- Lower half of the housing of a bench PCR instrument. It carries the works and lets in the cooling air.
- Datum: x from the centre line, y from the body's front, z from the bench.
- Chassis: floor 208 mm wide, underside at z = 15, M3 threads at (±92, 55) and (±92, 385). Its rear panel, 240 mm wide, stands behind y = 399.6.
- Rubber feet, 8 mm high, sit below those threads.
- Upper shell: 260 x 399 mm outside, 3 mm walls, meeting this part on a line that rises from z = 51 at the front to 94 at the rear. The inner 1.6 mm of its edge is cut back by 2.3 mm, from the front to y = 302. Its screw bosses end at z = 120, at x = 0 and ±116, y = 16, for 4.2 mm screws from below.
- Air for two 38 m³/h fans may enter only at the front.
- Load: 11 kg plus a 50 N push.
- Mains inside; wiped with 70% ethanol.
- 2,000 a year.

The base has to hold up the chassis, meet the shell and take in air at the front only. At 2,000 a year it is injection moulded, in flame-rated PC-ABS because mains lies inside, with 3 mm walls.

The underside is only 8 mm above the bench, so the lower front edge is cut back 35 mm at 45 degrees to give the air a way in. Thirty slots, 3 to 3.7 mm wide, run straight up through this slope. They lie along the mould's opening direction and need no slide. The middle two are shorter, to clear a screw tower.

Three hollow towers reach z = 120 and hide the shell's screws. Four 9 mm posts under the chassis stand right above the feet, so the floor is not bent: 158 N / 4 = 40 N on 52 mm² is 0.8 MPa.

A lip 1.4 mm thick and 2 mm high fits inside the shell's edge. The rear is open for the chassis, and the sides of that opening lean 3 degrees, where the mould's halves shut on each other.

The model, in CadQuery:

```python
"""Base. The origin lies on the centre line at bench height, 200 mm behind the body's front: y here is the brief's y less 200."""

import math
import cadquery as cq

WALL, THIN, DRAFT, PIN_DRAFT = 3, 2.5, 0.75, 0.6  # upright walls lean by their draft
SHUT_OFF = 3  # lean of an opening's sides where the mould's halves shut on each other
M3_CLEAR = 3.4
M4_CLEAR = 4.5
HALF, FRONT, REAR, WAIST = 130, -200, 199, 70  # the plan has these sizes at the height WAIST
FRONT_R = 17
REAR_R = 7
BOTTOM = 8
SEAM = [(-240, 47.5), (60, 72.5), (140, 92), (240, 95)]
LIP, LIP_END = 2, 80
CHIN, CHIN_R, HEM_R = 35, 26, 5
GRILLE_SLOTS, GRILLE_PITCH, GRILLE_W = 30, 6, 3.2
CHIN_SCREWS, CHIN_TOP = [(x, -184) for x in (-116, 0, 116)], 120
FEET = [(x, y) for x in (-92, 92) for y in (-145, 185)]
REAR_GAP = 111
CHASSIS = 15


def tan(degrees):
    return math.tan(math.radians(degrees))


def pins(d, z0, z1, at):
    """Bosses or core pins that have the diameter d at z0 and narrow toward z1."""
    return (
        cq.Workplane("XY", origin=(0, 0, z0))
        .pushPoints(at)
        .circle(d / 2)
        .extrude(z1 - z0, taper=PIN_DRAFT)
    )


def across(profile):
    """A side view, drawn in y and z, over the whole width."""
    return cq.Workplane("YZ").placeSketch(profile).extrude(160, both=True)


def outline(*corners):
    """A polygon; a third number rounds that corner."""
    shape = cq.Sketch().polygon([c[:2] for c in (*corners, corners[0])])
    for x, y, radius in (c for c in corners if len(c) > 2):
        corner = cq.selectors.NearestToPointSelector((x, y, 0))
        shape = shape.reset().vertices(corner).fillet(radius)
    return shape.reset()


def tub(inset, z0, z1):
    """The body's plan, drafted from z0 down to z1."""
    edge = inset - abs(z0 - WAIST) * tan(DRAFT)
    x, y0, y1, front, rear = HALF - edge, FRONT + edge, REAR - edge, FRONT_R - edge, REAR_R - edge
    return (
        cq.Workplane(cq.Plane((0, 0, z0), (-1, 0, 0), (0, 0, -1)))
        .placeSketch(outline((-x, y0, front), (x, y0, front), (x, y1, rear), (-x, y1, rear)))
        .extrude(z0 - z1, taper=DRAFT)
    )


def under_seam(lift=0):
    (y0, z0), a, b, (y1, z1) = [(y, z + lift) for y, z in SEAM]
    return across(outline((y0, -30), (y1, -30), (y1, z1), (*b, 150 + lift), (*a, 200 - lift), (y0, z0)))


def base_form(inset):
    x, toe, corner = HALF + 1 - inset, FRONT + CHIN + inset * math.sqrt(2), CHIN_R - inset
    plan = outline((-x, toe, corner), (x, toe, corner), (x, 400), (-x, 400)).faces().val()
    chin = cq.Solid.extrudeLinear(
        plan.moved(cq.Location((0, 0, BOTTOM))), cq.Vector(0, -1, 1).normalized() * 180
    )
    form = (
        tub(inset, 130, BOTTOM + inset)
        .intersect(cq.Workplane(obj=chin))
        .faces("<Z")
        .edges()
        .fillet(HEM_R - inset)
    )
    if inset == WALL:  # inside, where the chin meets the upright wall
        form = form.edges(cq.selectors.NearestToPointSelector((0, FRONT, BOTTOM + CHIN))).fillet(WALL)
    return form


def grille(length, y, columns):
    """Cores of the intake slots."""
    plan = (
        cq.Sketch()
        .push([(x, y) for x in columns])
        .rect(GRILLE_W + 0.5, length)
        .reset()
        .vertices()
        .fillet(1.2)
        .reset()
    )
    return (
        cq.Workplane("XY", origin=(0, 0, BOTTOM - 1))
        .placeSketch(plan)
        .extrude(42 - (BOTTOM - 1), taper=PIN_DRAFT)
    )


def base_opening():  # for the rear panel
    top, sill = 100, CHASSIS - 0.5
    foot = REAR_GAP - (top - sill) * tan(SHUT_OFF)
    return (
        cq.Workplane("XZ", origin=(0, REAR + 40, 0))
        .placeSketch(outline((-REAR_GAP, top), (-foot, sill, WALL), (foot, sill, WALL), (REAR_GAP, top)))
        .extrude(50)
    )


columns = [(k - (GRILLE_SLOTS - 1) / 2) * GRILLE_PITCH for k in range(GRILLE_SLOTS)]

# the lip ends at a slanted plane through y = LIP_END at the height WAIST
lip_side = outline(
    (-240, 0), (LIP_END + WAIST / 2, 0), (LIP_END - WAIST / 2, 2 * WAIST), (-240, 2 * WAIST)
)
lip = (
    tub(WALL / 2 + 0.1, 130, 0)
    .intersect(under_seam(LIP))
    .cut(under_seam(-1))
    .intersect(across(lip_side))
)

towers = (
    pins(14.6, BOTTOM, CHIN_TOP, CHIN_SCREWS)
    .union(pins(9, BOTTOM, CHASSIS, FEET))
    .intersect(base_form(1))
)

base = (
    base_form(0)
    .intersect(under_seam())
    .union(lip)
    .cut(base_form(WALL))
    .union(towers)
    # the intake slots and the screw wells in the chin
    .cut(grille(34, -175, [x for x in columns if abs(x) > GRILLE_PITCH]))
    .cut(grille(17, -166.5, [x for x in columns if abs(x) < GRILLE_PITCH]))
    .cut(pins(10.6, BOTTOM, CHIN_TOP - THIN, CHIN_SCREWS))
    .cut(base_opening())
)

result = (
    base.copyWorkplane(cq.Workplane("XY", origin=(0, 0, CHIN_TOP)))
    .pushPoints(CHIN_SCREWS)
    .hole(M4_CLEAR)
    .pushPoints(FEET)
    .hole(M3_CLEAR)
)
```
